This socket turns the 14 mm crank square of a breaker truck, at up to 80 N m, and may be pushed back with 300 N. The square can be 2 mm off, so the socket has to tilt 2° every way and slide back 12 mm.

Datum is the axis of an 8 × 40 mm cross pin, which runs in slots of the driving spindle. The spindle's bore is 32 mm. Behind the pin a sprung plunger pushes forward, with a 90° conical seat at the bottom of a 28.1 mm cup. A foam ring with a 25.6 mm bore surrounds the socket from 11 to 21 mm ahead of the pin. The socket's tip lies 91 mm ahead. Make 60 a year; the squares are bare steel.

Tilting while driving calls for a universal joint, so the rear end is a 28 mm ball with the pin hole through its centre. The ball meets the 90° seat on a 19.8 mm circle. A 14 mm flat behind it stays inside that circle.

The 26 mm shank squeezes lightly into the foam. Inside is a 14.6 mm square, whose 0.6 mm of play lets the socket lean on the crank. Its corners leave 2.7 mm of wall, so the steel is 42CrMo4, hardened after machining.

A funnel opens to 25 mm at the tip and catches the crank's 19.8 mm corners. The square reaches 20 mm deep, and the round bore runs 6 mm further to give the broach's chips room. With 2° over 91 mm, the tip gives 3.2 mm. The body is turned, the pin hole reamed and the square broached.

CAD program (CadQuery, mm):

```python
"""Socket. Its axis is z, with the tip up; the cross pin's axis, the datum, runs along x at z = 196 (PIN_X)."""

from math import radians, sqrt, tan
import cadquery as cq

SOCKET_TIP = 287
SOCKET_D = 26
BALL_D = 28
PIN_X = 196
PIN_D = 8
RACKING_SQUARE, SQUARE_PLAY, SQUARE_DEPTH = 14, 0.6, 20  # the breaker truck's crank square; the play lets the socket lean on it
FUNNEL_D, FUNNEL_ANGLE = 25, 30  # it catches the square's corners, 19.8 across


def socket_blank():
    ball, shank, pilot = BALL_D / 2, SOCKET_D / 2, RACKING_SQUARE / 2 + 0.5
    land, throat, floor = ball - 0.04, SOCKET_TIP - (FUNNEL_D / 2 - pilot) / tan(radians(FUNNEL_ANGLE)), SOCKET_TIP - SQUARE_DEPTH - 6

    def on_ball(radius, side):
        return (radius, PIN_X + side * sqrt(ball**2 - radius**2))

    return (
        cq.Workplane("XZ")
        .moveTo(*on_ball(shank, 1))
        .lineTo(shank, SOCKET_TIP)
        .lineTo(FUNNEL_D / 2, SOCKET_TIP)
        .lineTo(pilot, throat)
        .lineTo(pilot, floor)
        .lineTo(0, floor)
        .lineTo(0, on_ball(7, -1)[1])
        .lineTo(*on_ball(7, -1))
        .threePointArc(on_ball((7 + land) / 2, -1), on_ball(land, -1))
        .lineTo(*on_ball(land, 1))
        .threePointArc(on_ball((land + shank) / 2, 1), on_ball(shank, 1))
        .close()
        .revolve(360, (0, 0, 0), (0, 1, 0))
    )


def make_socket():
    side = RACKING_SQUARE + SQUARE_PLAY
    square = cq.Workplane("XY", origin=(0, 0, SOCKET_TIP - SQUARE_DEPTH)).rect(side, side).extrude(SQUARE_DEPTH)
    pin = cq.Workplane("YZ", origin=(-BALL_D / 2, 0, PIN_X)).circle(PIN_D / 2).extrude(BALL_D)
    return socket_blank().cut(square).cut(pin)


result = make_socket()
```
